We need the leg that carries a compass's pencil. Datum: hinge axis; x toward the needle leg, y up; mm.
- Hinge: the needle leg's cheeks are pressed shut on this leg, plated and greased, and spring back 0.02 to stand 3.52 apart, with a socket for a 3.4 disc. The same stroke pushes in a 1.6×0.5 peg on the axis from behind.
- Bow spring: 0.8×8 strip, its end slotted 3.6 wide, 0.9 deep. The slot's floor bears at (−4.1, 2.4) with 35 N; the strip rocks about 25° up to 8° down.
- Setting screw: flat end 1.1×5.3, ending 1.9 past a 1.5×5 spring pin at (−2.8, −25.6). Swings 15° to 37° above x, pulls 33 N, must not spin.
- Pencil: hexagonal, 7 across flats, axis through (−14.1, −67.6), top leaning 20° outward, pushed 15 N.
- Eye bolt there, square to the pencil: eye 10.8×3.5, M3 stem threaded 7.3 to 16.2 from its centre, pulling 100 N.

Indoor use; 30,000 yearly.

A flat hinge head, a narrow pocket and a thick grooved seat in one piece call for a die casting: zinc, brass plated.

The head is 3.5 mm thick to run between the cheeks, with the 3.4 mm disc cast on and a 1.8 × 0.7 mm recess for the peg. A horn hooks over the bow's end, and a ledge below takes a downward push.

The screw's pocket is 1.4 mm wide at its floor, so the 1.1 mm flat can swing but not spin. It flares toward the mouth, which frees the slide and the swinging shank. The pin's hole is drilled blind from behind.

The arm curves outward to reach the inner side of the pencil and thickens from 3.5 to 9.4 mm. There a vee groove carries two flats of the pencil, above and below a recess for the eye. The recess is 0.7 mm deeper than the clamped eye needs, so the bolt's pull goes through the pencil. The back of the seat lies 8.7 mm from the pencil's axis, where the stem is threaded.

CAD program (CadQuery, mm):

```python
"""Pencil leg."""

import cadquery as cq
from math import asin, atan2, cos, degrees, hypot, radians, sin, sqrt, tan

NEEDLE_LEG_ANGLE, PENCIL_LEG_ANGLE = 6.5, -10
DRAFT, EDGE_R, CORNER_R, BEVEL = 2, 0.4, 0.8, 1.3
SHOULDER_W, SHOULDER_TOP, SHOULDER_FOOT = 6.7, -0.6, -4.7
SHANK_W, BOSS_TOP, BOSS_FOOT, RAMP = 4.9, -18.5, -29.9, 2.5
SHANK_T, BOSS_T = 3.5, 7  # thicknesses
DISC_R, RECESS_D, RECESS_DEPTH = 1.7, 1.8, 0.7  # the pencil leg's hinge disc, and the recess in its back
LEDGE, VEE_ROOT, BOW_ROCK = 0.7, 0.35, (12, 29)  # the vee for each end of the bow: its ledge, the room at its root, its flanks' angles up and down
NEEDLE_NOTCH = (4.5, 1.2)
HEAD_T = 8
HORN_LEAN, HORN_L = 14, 7.7
PENCIL_HORN = [(-3.7, 7.8), (-5.6, 3.6)]
PENCIL_EARS = (-3.2, 2.1)
PENCIL_BOSS_W, ARM_R, ARM_W = 6.8, 36, 5.1
SEAT_TOP, SEAT_FOOT, SEAT_ANGLE, SEAT_W, SEAT_BEVEL, TOE_R = -56.2, -73.7, 20, 6.9, 0.7, 4
EYE_AT = (-14.1, -67.6)  # the pencil's axis at the eye bolt
SEAT_T, VEE_R, TAKE_UP, BOLT_HOLE = 9.4, 1, 0.7, 3.2
ANCHOR_AT, POCKET_W, POCKET_DEPTH = (-2.8, -25.6), 1.4, 5.95
PIN_D = 1.5
PIN_DEPTH = 5.7
BOW_R = 9.8
BOW_T = 0.8
BOW_END = 1
TOP_ANGLE, BOW_FLAT = 20, 1.2  # a short flat each side of the top arc makes the ring wider than it is high
EAR_L = 0.9
WIRE_D = 2.7
TAB_W = 1.96 * WIRE_D
EYE_D = 10.8
EYE_W = 3.5
STEM_L = 16.2
EYE_BORE = 8.2
STEM_BLANK = 3.6
STEM_FILLET = 1.8
PENCIL_AF = 7
PENCIL_EDGE_R = 1.5


def polar(length, angle):
    return cq.Vector(length * cos(radians(angle)), length * sin(radians(angle)))


def heading(a, b):
    return degrees(atan2((b - a).y, (b - a).x))


def slope(length, angle=DRAFT):
    return length * tan(radians(angle))


def arm_x(y):
    """The inner edge of the pencil leg's curved arm."""
    return sqrt(ARM_R**2 - (y - ARM_TOP) ** 2) - ARM_R


def place(leg, at):
    """Where a point of a leg comes to lie."""
    return cq.Vector((leg * cq.Location((*at, 0))).toTuple()[0])


MID, SHANK_FOOT, ARM_TOP = EYE_D / 2, BOSS_TOP + RAMP, BOSS_FOOT - RAMP
HEX_R = PENCIL_AF / 2 / cos(radians(30))
EYE_OFF = EYE_BORE / 2 - HEX_R + PENCIL_EDGE_R * (1 / cos(radians(30)) - 1)  # the eye is drawn in until it bears on the pencil
NEEDLE_LEG = cq.Location((0, 0, MID), (0, 0, NEEDLE_LEG_ANGLE))
PENCIL_LEG = cq.Location((0, 0, MID), (0, 0, PENCIL_LEG_ANGLE))
SEAT = cq.Location((*EYE_AT, 0), (0, 0, SEAT_ANGLE))
SEAT_BACK = (cq.Vector(arm_x(SEAT_TOP), SEAT_TOP) - cq.Vector(*EYE_AT)).dot(polar(1, SEAT_ANGLE))
LEFT_TIP, RIGHT_TIP = place(PENCIL_LEG, PENCIL_EARS), place(NEEDLE_LEG, NEEDLE_NOTCH)
BOW_LEAN = heading(LEFT_TIP, RIGHT_TIP)
SIDE_CENTRE = polar(BOW_FLAT, -TOP_ANGLE)
END_ANGLE = degrees(atan2(BOW_END, BOW_R) + asin(((RIGHT_TIP - LEFT_TIP).Length / 2 - SIDE_CENTRE.x) / hypot(BOW_R, BOW_END)))
PENCIL_TILT = END_ANGLE - BOW_LEAN + PENCIL_LEG_ANGLE
PENCIL_NOTCH = cq.Vector(*PENCIL_EARS) + polar(EAR_L, 180 - PENCIL_TILT)  # here the floor of the bow's slot bears; on the needle leg, its ears


def drilled(d, depth):
    """A hole from z = 0 up to depth, with the drill's point."""
    profile = [(0, 0), (d / 2, 0), (d / 2, depth), (0, depth + slope(d / 2, 31))]
    return cq.Workplane("XZ").polyline(profile).close().revolve(360, (0, 0), (0, 1))


def rounded(points, radius, chosen):
    """A closed outline whose chosen corners are round."""
    face = cq.Face.makeFromWires(cq.Wire.makePolygon([cq.Vector(p) for p in points], close=True))
    return face.fillet2D(radius, [v for v in face.Vertices() if chosen(v)]).outerWire()


def section(y, x, width, thick, bevel=0):
    """A leg's section at y, from its inner edge at x to its outer edge at x + width, drafted both ways."""
    side, h = width / abs(width), thick / 2
    half = [(x + side * slope(h), h), (x + width - side * max(bevel, slope(h)), h)]
    outline = [(x, 0), *half, (x + width, 0), *[(u, -v) for u, v in half[::-1]]]
    return rounded([(u, y, v) for u, v in outline], EDGE_R, lambda v: abs(v.Z) > h / 2)


def ramp(a, b):
    """Sections that blend from row a into row b."""
    steps = [(t, t * t * (3 - 2 * t)) for t in (0, 0.2, 0.4, 0.6, 0.8, 1)]
    return [section(a[0] + (b[0] - a[0]) * t, *(p + (q - p) * s for p, q in zip(a[1:], b[1:]))) for t, s in steps]


def screw_boss(side, boss_w, foot_w):
    boss = (0, side * boss_w, BOSS_T, 0)
    top = cq.Solid.makeLoft(ramp((SHANK_FOOT, 0, side * SHANK_W, SHANK_T, 0), (BOSS_TOP, *boss)))
    middle = cq.Solid.extrudeLinear(section(BOSS_TOP, *boss), [], cq.Vector(0, BOSS_FOOT - BOSS_TOP, 0))
    foot = cq.Solid.makeLoft(ramp((BOSS_FOOT, *boss), (ARM_TOP, 0, side * foot_w, SHANK_T, BEVEL)))
    return cq.Workplane(obj=top).union(middle).union(foot)


def slab(outline, thick):
    """An outline drafted both ways from the middle plane, with round edges."""
    half = cq.Solid.extrudeLinear(outline, [], cq.Vector(0, 0, thick / 2), DRAFT)
    return cq.Workplane(obj=half).faces(">Z").edges().fillet(EDGE_R).mirror("XY", union=True)


def notch(at, tilt):
    """The room for the bow's right end, which rocks in a vee with a corner on each flank: the horn's hook above, a ledge below."""
    (up, down), reach = BOW_ROCK, 4
    upper, lower = (cq.Vector(*at) + polar(BOW_T / 2 + 0.005, tilt + turn) for turn in (90, -90))
    hook, floor, ledge = upper - polar(VEE_ROOT, tilt + up), lower - polar(VEE_ROOT, tilt - down), lower + polar(LEDGE, tilt - down)
    mouth = [(upper.x + reach, SHOULDER_TOP), upper + polar(reach, tilt + up)]
    return (
        cq.Workplane("XY")
        .polyline([hook, floor, ledge, (ledge.x, SHOULDER_TOP), *mouth])
        .close()
        .extrude(HEAD_T, both=True)
    )


def pocket():
    """The room for the screw's flat end, with a flared mouth in which its shank swings."""
    x, y = ANCHOR_AT
    sections = [
        cq.Sketch().rect(long, wide).vertices().fillet(EDGE_R).moved(cq.Location((y + rise, 0, at)))
        for at, rise, long, wide in (
            (-POCKET_DEPTH, -0.1, TAB_W + 1.4, POCKET_W),
            (x - 0.6, 0, TAB_W + 1.8, POCKET_W + 0.1),
            (0.5, 0.5, TAB_W + 3, WIRE_D + 0.7),
        )
    ]
    return cq.Workplane("YZ").placeSketch(*sections).loft(ruled=True)


def eye_room():
    """The eye and the root of its stem, which points along x."""
    plane = cq.Workplane("XZ", origin=(EYE_OFF + TAKE_UP, 2 * EYE_W, 0))
    stem = plane.center(STEM_L / 2, 0).rect(STEM_L, STEM_BLANK).extrude(4 * EYE_W)
    eye = cq.Workplane("XZ", origin=(EYE_OFF + TAKE_UP, 2 * EYE_W, 0)).circle(EYE_D / 2).extrude(4 * EYE_W)
    return eye.union(stem).edges("|Y").edges("<X").fillet(STEM_FILLET)


def groove():
    """The vee that carries two flats of the pencil, and the recess that the eye is drawn into."""
    floor, half, flare = EYE_OFF + TAKE_UP + EYE_D / 2, EYE_W / 2 + 0.25, SEAT_ANGLE + DRAFT
    recess = (  # the upper wall flares to free the die's slide
        cq.Workplane("XY")
        .polyline([(0, -half), (floor, -half), (floor, half), (0, half + slope(floor, flare))])
        .close()
        .extrude(EYE_D, both=True)
        .intersect(eye_room())
    )
    length = SEAT_TOP - SEAT_FOOT
    vee = (
        cq.Workplane("XZ", origin=(0, length, 0))
        .polygon(6, 2 * HEX_R)
        .extrude(2 * length)
        .edges("|Y")
        .fillet(VEE_R)
    )
    return vee.union(recess).val().moved(SEAT)


head = rounded(
    [(0, 0), polar(HORN_L, 90 + HORN_LEAN), *PENCIL_HORN, (-SHOULDER_W, SHOULDER_TOP + 0.5), (-SHOULDER_W, SHOULDER_FOOT),
     (-SHANK_W, SHOULDER_FOOT - 0.7), (-SHANK_W, BOSS_TOP), (0, BOSS_TOP)],
    CORNER_R,
    lambda v: v.Y > HORN_L - 1 or SHANK_FOOT < v.Y < SHOULDER_TOP,
)
arm = []
for t in (0, 0.2, 0.4, 0.6, 0.8, 1):  # the arm widens and thickens toward the seat
    y, width, thick, bevel = (a + (b - a) * t for a, b in ((ARM_TOP, SEAT_TOP), (ARM_W, SEAT_W), (SHANK_T, SEAT_T), (BEVEL, SEAT_BEVEL)))
    arm.append(section(y, arm_x(y), -width, thick, bevel))
seat_l, bow_room = SEAT_TOP - SEAT_FOOT, notch((-PENCIL_NOTCH.x, PENCIL_NOTCH.y), PENCIL_TILT).mirror("YZ")
seat = cq.Solid.extrudeLinear(arm[-1], [], polar((seat_l + 1) / cos(radians(SEAT_ANGLE)), SEAT_ANGLE - 90))

# the seat's foot, with its draft
foot = (
    cq.Workplane("YZ", origin=(0, SEAT_FOOT, 0))
    .polyline([(0, 0), (slope(SEAT_T), SEAT_T), (-2, SEAT_T), (-2, -SEAT_T), (slope(SEAT_T), -SEAT_T)])
    .close()
    .extrude(2 * SEAT_W, both=True)
)

# its round corner at the pencil
toe_x, toe_y = arm_x(SEAT_TOP) - SEAT_W + slope(seat_l, SEAT_ANGLE), SEAT_FOOT - 0.05
toe = (
    cq.Workplane("XY", origin=(toe_x, toe_y, -SEAT_T))
    .polyline([(0, 0), polar(TOE_R, 90 + SEAT_ANGLE), (-TOE_R, -TOE_R), (TOE_R, 0)])
    .close()
    .extrude(2 * SEAT_T)
    .edges("|Z")
    .edges(cq.selectors.NearestToPointSelector((toe_x, toe_y, 0)))
    .fillet(TOE_R)
)

leg = (
    slab(head, SHANK_T)
    .intersect(
        cq.Workplane("XY", origin=(0, SHANK_FOOT, 0))
        .box(4 * SHOULDER_W, 4 * SHOULDER_W, HEAD_T, centered=(True, False, True))
    )
    .union(cq.Workplane("XY", origin=(0, 0, -SHANK_T / 2)).circle(DISC_R).extrude(SHANK_T))
    .cut(cq.Workplane("XY", origin=(0, 0, -SHANK_T / 2)).circle(RECESS_D / 2).extrude(RECESS_DEPTH, both=True))
    .union(screw_boss(-1, PENCIL_BOSS_W, ARM_W))
    .union(cq.Solid.makeLoft(arm))
    .union(seat)
    .cut(foot)
    .cut(bow_room)
    .cut(pocket())
    .cut(groove())
    .cut(toe)
    .cut(drilled(BOLT_HOLE, SEAT_BACK + 1).rotate((0, 0, 0), (0, 1, 0), 90).val().moved(SEAT))
    .cut(drilled(PIN_D, PIN_DEPTH).translate((*ANCHOR_AT, -BOSS_T / 2)))
)

result = leg
```
